Body of a tote gripper under a robot's wrist. Datum: tool axis, y toward the jaw, top face z = 0.

On top:
- 150 mm square block: four M12 at (±54, ±46), a 10 mm dowel at (56, 0) and a 10 mm diamond pin at (−56, 0).
- Two control boxes, 58 x 165 mm, at x ±35, y 290 to 455, each on two M6 at y 310 and 440.

Below:
- Hook, seat at z = −66: three M8 at x 0 and ±56, y −172.
- Cylinder, 52 mm wide, y 60 to 269, and rails at x ±72, y 272 to 492, seated at z = −10. The cylinder has four M8 at x ±19, y 86 and 255, each rail four M6 at y 292, 352, 412 and 472. The 200 mm wide slide runs out to y 580.
- Plunger switch, M16, at (84, −92).
- Thin closing plate under the front, at z = −66: six M5 at x ±108, y −60, 40 and 200.

Through the top:
- The cylinder's piston sensor, 10 mm square, at (12, 172).
- Two air hoses, in a grommet for a 32 mm hole, at (−78, 164).
- Cable ties at (88, 20) and (88, 110), each through a pair of holes.

The jaw pulls with 570 N, 360 mm below the top; totes weigh 30 kg. Dusty hall. Up to 1,500 a year, in small lots.

Hook, cylinder and rails need one stiff body, with the moving parts inside. An upturned tray does this: 232 mm wide (238 mm over the raised panels on its sides), 695 mm long and 66 mm high, with walls of 6 mm. Milled from solid it would start as a 29 kg block, so it is sand cast in A356, and only seats and rim are milled.

Inside it is 220 mm wide, which leaves the slide 10 mm a side. The rear wall has a 206 mm opening to let it out. The floor is thickened to 10 mm where rails and cylinder are screwed on. Bosses inside the rim hold the threads of hook and closing plate.

The jaw's pull bends the tray with about 570 × 0.35 = 200 Nm. At the windows in its sides, the weakest section, that gives just under 30 MPa.

The nose is rounded to 50 mm and the upper edge to 12 mm.

The part in build123d (millimetres):

```python
"""Deck."""

import math
from collections import namedtuple
from build123d import *

WAYS = {"+X": (1, 0, 0), "-X": (-1, 0, 0), "+Y": (0, 1, 0), "-Y": (0, -1, 0), "+Z": (0, 0, 1), "-Z": (0, 0, -1)}
Holes = namedtuple("Holes", "way level spots d depth kind", defaults=["drill"])  # drill, flat, ream, tap or fine
PITCH = {3: 0.5, 4: 0.7, 5: 0.8, 6: 1, 8: 1.25, 10: 1.5, 12: 1.75, 16: 2, 20: 2.5, 24: 3}
FINE_PITCH = 1.5
CLEAR = {3: 3.4, 4: 4.5, 5: 5.5, 6: 6.6, 8: 9, 10: 11, 12: 13.5, 16: 17.5, 20: 22, 24: 26}


def polar(r, angle, about=(0, 0)):
    return (about[0] + r * math.cos(math.radians(angle)), about[1] + r * math.sin(math.radians(angle)))


def ring(d, count, start=0, about=(0, 0)):
    return [polar(d / 2, start + 360 * k / count, about) for k in range(count)]


def grid(firsts, seconds):
    return [(a, b) for a in firsts for b in seconds]


DOWEL_D = 10


def around(about, spots):
    return [(about[0] + a, about[1] + b) for a, b in spots]


DECK_SPOTS = grid((-54, 54), (-46, 46))
DECK_DOWELS = ring(112, 2)
DECK_T = 10
DECK_WALL = 6
DECK_PAD = 2
DECK_PAD_W = 196
DECK_W = 232
DECK_H = 66
DECK_START = -190
DECK_END = 505
DECK_NOSE_R = 50
DECK_TAIL_R = 24
DECK_EDGE = 12
DECK_PANEL, DECK_PANEL_H, DECK_WINDOWS, DECK_WINDOW, DECK_MOUTH = (-84, 222, -60, -18), 3, grid((-108, 246), [-38]), (32, 34, 8), 206
BELLY_SPOTS = grid((-108, 108), (-60, 40, 200))
HOOK_SPOTS = grid((-56, 0, 56), [-172])
GUIDE_X = 72
GUIDE_START = 272
GUIDE_RAIL = 220
GUIDE_SCREWS = range(20, 220, 60)
CYLINDER_SPOTS = grid((-19, 19), (86, 255))
VALVE_AT, JUNCTION_AT, FEELER_AT, HOSE_HOLE = (-35, 360), (35, 360), (84, -92), (-78, 164)
CABLE_TIES = [(88, 20), (88, 110)]
JAW_SWITCH_AT = (12, 172)
CUT = Mode.SUBTRACT


def point(way, level, spot=(0, 0)):
    a, b = spot
    return {"X": (level, a, b), "Y": (a, level, b), "Z": (a, b, level)}[way[-1]]


def seat(way, level, spot=(0, 0)):
    """The place on a face, with z out of it."""
    return Location(Plane(point(way, level, spot), x_dir=(0, 1, 0) if way[1] == "X" else (1, 0, 0), z_dir=WAYS[way]))


def sheet_at(axis, level):
    return {"X": Plane.YZ.offset(level), "Y": Plane.XZ.offset(-level), "Z": Plane.XY.offset(level)}[axis]


def belt(circles, grow=0):
    """The outline that runs anticlockwise round circles (x, y, r); a negative r is a hollow."""
    circles = [(x, y, r + grow) for x, y, r in circles]
    normals = []
    for (x0, y0, r0), (x1, y1, r1) in zip(circles, circles[1:] + circles[:1]):
        normals.append(math.degrees(math.atan2(y1 - y0, x1 - x0) - math.acos((r0 - r1) / math.hypot(x1 - x0, y1 - y0))))
    edges = []
    for k, (x, y, r) in enumerate(circles):
        before, after, following = normals[k - 1], normals[k], circles[(k + 1) % len(circles)]
        sweep = (after - before) % 360 if r > 0 else -((before - after) % 360)
        edges.append(Edge.make_three_point_arc(*[polar(r, before + sweep * t, (x, y)) for t in (0, 0.5, 1)]))
        edges.append(Edge.make_line(polar(r, after, (x, y)), polar(following[2], after, following[:2])))
    return Face(Wire(edges))


def oblong(a0, a1, b0, b1, r):
    return belt([(a1 - r, b0 + r, r), (a1 - r, b1 - r, r), (a0 + r, b1 - r, r), (a0 + r, b0 + r, r)])


def panel(width, height, r, about=(0, 0)):
    return oblong(about[0] - width / 2, about[0] + width / 2, about[1] - height / 2, about[1] + height / 2, r)


def corners(points):
    """A closed outline as (start, middle or None, end). A point's third number rounds its corner, or chamfers it if negative."""
    marks = []
    for before, here, after in zip(points[-1:] + points[:-1], points, points[1:] + points[:1]):
        p, size = Vector(*here[:2]), here[2] if len(here) > 2 else 0
        u, v = (Vector(*before[:2]) - p).normalized(), (Vector(*after[:2]) - p).normalized()
        half = math.radians(u.get_angle(v)) / 2
        leg = size / math.tan(half) if size > 0 else -size
        marks.append((p + u * leg, p + (u + v).normalized() * (size / math.sin(half) - size) if size > 0 else None, p + v * leg))
    runs = [run for mark, following in zip(marks, marks[1:] + marks[:1]) for run in (mark, (mark[2], None, following[0]))]
    return [run for run in runs if (run[0] - run[2]).length > 1e-6]


def outline(points):
    return Face(Wire([Edge.make_line(a, b) if m is None else Edge.make_three_point_arc(a, m, b) for a, m, b in corners(points)]))


def prism(sketch, axis, start, end, edges=(0, 0), mode=Mode.ADD):
    """Extrudes a sketch between two levels, and rounds the rims at its start and end, or chamfers them if negative."""
    solid = Solid.extrude(sheet_at(axis, start) * sketch, point(axis, end - start))
    for level, r in zip((start, end), edges):
        if r:
            rim = solid.edges().filter_by_position(getattr(Axis, axis), level - 0.01, level + 0.01)
            solid = solid.fillet(r, rim) if r > 0 else solid.chamfer(-r, None, rim)
    add(solid, mode=mode)


def pitch_of(holes):
    return {"tap": PITCH.get(holes.d), "fine": FINE_PITCH}.get(holes.kind)


def pilot_of(holes):
    """Diameter and depth of the drilled hole that goes before a tap or reamer."""
    if holes.kind == "ream":
        return round(holes.d - (0.3 if holes.d <= 13 else 0.5), 1), holes.depth + 0.5
    pitch = pitch_of(holes)
    return round(holes.d - pitch + 0.01, 1), holes.depth + 3 * pitch


def drill(*groups, at=Location()):
    tools = []
    for holes in groups:
        steps = [(holes.d, holes.depth)] + ([] if holes.kind in ("drill", "flat") else [pilot_of(holes)])
        section = [(0, 0)]
        for d, depth in steps:
            section += [(d / 2, section[-1][1]), (d / 2, -depth)]
        tool = Solid.revolve(Plane.XZ * outline(section + [(0, section[-1][1])]), 360, Axis.Z)
        tools += [at * seat(holes.way, holes.level, spot) * tool for spot in holes.spots]
    add(tools, mode=CUT)


RAIL_SPOTS = grid((-GUIDE_X, GUIDE_X), [GUIDE_START + y for y in GUIDE_SCREWS])
UNIT_SPOTS = [(0, -50), (0, 80)]
DECK_HOLES = [Holes("+Z", 0, spots, d, DECK_T, *kind) for d, spots, *kind in (
    (DOWEL_D, DECK_DOWELS, "ream"), (CLEAR[12], DECK_SPOTS), (CLEAR[8], CYLINDER_SPOTS), (32, [HOSE_HOLE], "flat"), (16.5, [FEELER_AT, JAW_SWITCH_AT]),
    (CLEAR[6], RAIL_SPOTS + around(VALVE_AT, UNIT_SPOTS) + around(JUNCTION_AT, UNIT_SPOTS) + [spot for tie in CABLE_TIES for spot in around(tie, [(-5, 0), (5, 0)])]))]
DECK_THREADS = [Holes("-Z", -DECK_H, HOOK_SPOTS, 8, 22, "tap"), Holes("-Z", -DECK_H, BELLY_SPOTS, 5, 11, "tap")]


def both_sides(half):
    """An outline from its right half."""
    return outline(half + [(-a, *rest) for a, *rest in reversed(half)])


def deck_plan(less=0):
    half = DECK_W / 2 - less
    return both_sides([(half, DECK_START + less, DECK_NOSE_R - less), (half, DECK_END - less, DECK_TAIL_R - less)])


def deck_casting(stock=0):
    """An upturned tray with a round nose; the slide runs out of its tail."""
    ceiling = DECK_PAD - DECK_T
    with BuildPart() as deck:
        prism(deck_plan(), "Z", -DECK_H - stock, -DECK_PAD, (0, DECK_EDGE))
        prism(deck_plan(DECK_EDGE + 2), "Z", -DECK_PAD, stock)
        for side in (-1, 1):
            prism(oblong(*DECK_PANEL, 6), "X", side * DECK_W / 2, side * (DECK_W / 2 + DECK_PANEL_H), (0, -2))
        with BuildPart(mode=CUT):
            prism(deck_plan(DECK_WALL), "Z", -DECK_H - 9, ceiling, (0, DECK_EDGE - DECK_WALL))
            prism(oblong(-DECK_MOUTH / 2, DECK_MOUTH / 2, -DECK_H - 20, ceiling, 3), "Y", DECK_END - 2 * DECK_TAIL_R, DECK_END + 1)
            prism(oblong(-DECK_PAD_W / 2, DECK_PAD_W / 2, FEELER_AT[1] - 34, GUIDE_START + GUIDE_RAIL + 10, 30), "Z", -DECK_T - stock, ceiling, mode=CUT)
            for x, y in HOOK_SPOTS:
                prism(oblong(x - 10, x + 10, DECK_START - 10, y + 10, 9), "Z", -DECK_H - 9, ceiling, mode=CUT)
            for x, y in BELLY_SPOTS:
                prism(panel(28, 14, 6, (x + math.copysign(8, x), y)), "Z", -DECK_H - 9, ceiling, mode=CUT)
        for spot in DECK_WINDOWS:
            for side in (-1, 1):
                prism(panel(*DECK_WINDOW, spot), "X", side * DECK_PAD_W / 2, side * DECK_W / 2, mode=CUT)
    return deck.part


with BuildPart() as deck:
    add(deck_casting())
    drill(*DECK_HOLES, *DECK_THREADS)

result = deck.part
```
